Closes one end of a small air actuator and holds its adjustable stop. Datum: the body's end face, level with the output axis and at mid-height. One piece should serve both ends, turned over.

- Body end face: 15 mm to the front, 19 mm to the back, 25 mm high
- A cover overhangs the plate's front side, 15 mm from the datum
- Cylinder: 12 H7, centred 10 mm to the back; the piston's 9.6 mm nose stops 0.9 mm short of the end face
- Seal on hand: O-ring 13 × 1
- Air: M5 fitting on the outer face, in line with the cylinder; 8 bar
- Stop: M8 × 1 screw, 8.5 mm to the front; 515 N blows outward
- Body threads: M3, 5.5 deep, at 6.5 front and 14.8 back, 8.5 above and below
- 2,000 a year

Turned over, the plate must match the same holes, so everything is symmetric about mid-height. It is milled from 6061-T6 bar in two set-ups and anodised.

A thickness of 7 mm gives the stop screw seven turns of thread. The blow lies just outside the front pair of M3 screws and loads each with about 515 × 23.3/21.3/2 = 280 N. Their heads sink into 3.5 mm counterbores, leaving 3.5 mm of metal under them.

A spigot 11.9 mm across and 1.5 mm long centres the plate in the cylinder. The piston's nose would hit it, so its face has a cup 10 mm wide and 1 mm deep. The spigot is also the inner wall of the O-ring's groove, whose 0.75 mm depth squeezes the ring by 25%.

The outline is 33.3 × 24.5 mm, a little inside the body, with 0.2 mm to the overhanging cover.

The model, in FreeCAD:

```python
"""End plate. Seats on x = 0. It is symmetric about z = 0, so one piece serves both ends."""

import FreeCAD as App
import Part
from FreeCAD import Vector

EDGE = 0.3
BORE_Y = 10
PLATE_T, PLATE_H, PLATE_FRONT, PLATE_BACK = 7, 24.5, -14.8, 18.5
SPIGOT_D, SPIGOT_H, SPIGOT_CUP_D, SPIGOT_CUP_DEPTH = 11.9, 1.5, 10, 1
ORING_BORE, ORING_CORD, ORING_DEPTH, ORING_GRIP = 13, 1, 0.75, 0.1  # squeezed 25%
ORING_GROOVE_D = ORING_BORE + 2 * ORING_CORD - ORING_GRIP  # the groove's outer wall holds the ring
PLATE_SCREWS = [(y, z) for y in (-6.5, 14.8) for z in (-8.5, 8.5)]
PLATE_CBORE = 5.8
PLATE_CBORE_DEPTH = 3.5
PORT_THREAD = 5  # M5 air port
M3_CLEAR = 3.4
STOP_Y = -8.5
STOP_D = 8


def cylinder_x(d, x0, x1, y, z=0):
    """Cylinder along x, from x0 to x1."""
    return Part.makeCylinder(d / 2, x1 - x0, Vector(x0, y, z), Vector(1, 0, 0))


part = Part.makeBox(PLATE_T, PLATE_BACK - PLATE_FRONT, PLATE_H, Vector(0, PLATE_FRONT, -PLATE_H / 2))
part = part.makeChamfer(EDGE, [e for e in part.Edges if e.BoundBox.XLength > PLATE_T / 2])

# Groove of the O-ring
groove = cylinder_x(ORING_GROOVE_D, -1, ORING_DEPTH, BORE_Y)
part = part.cut(groove.cut(cylinder_x(SPIGOT_D, -2, ORING_DEPTH + 1, BORE_Y)))

# Spigot: pilot in the cylinder, inner wall of the O-ring's groove, and cup for the piston's nose
spigot = cylinder_x(SPIGOT_D, -SPIGOT_H, 0, BORE_Y)
spigot = spigot.makeChamfer(EDGE, [e for e in spigot.Edges if abs(e.CenterOfMass.x + SPIGOT_H) < 0.01])
part = part.fuse(spigot).removeSplitter()

holes = [
    cylinder_x(SPIGOT_CUP_D, -SPIGOT_H - 1, -SPIGOT_H + SPIGOT_CUP_DEPTH, BORE_Y),
    cylinder_x(PORT_THREAD, -SPIGOT_H - 1, PLATE_T + 1, BORE_Y),
    cylinder_x(STOP_D, -1, PLATE_T + 1, STOP_Y),
]
for y, z in PLATE_SCREWS:
    holes.append(cylinder_x(M3_CLEAR, -1, PLATE_T + 1, y, z))
    holes.append(cylinder_x(PLATE_CBORE, PLATE_T - PLATE_CBORE_DEPTH, PLATE_T + 1, y, z))
for hole in holes:
    part = part.cut(hole)

result = part.removeSplitter()
Part.show(result)
```
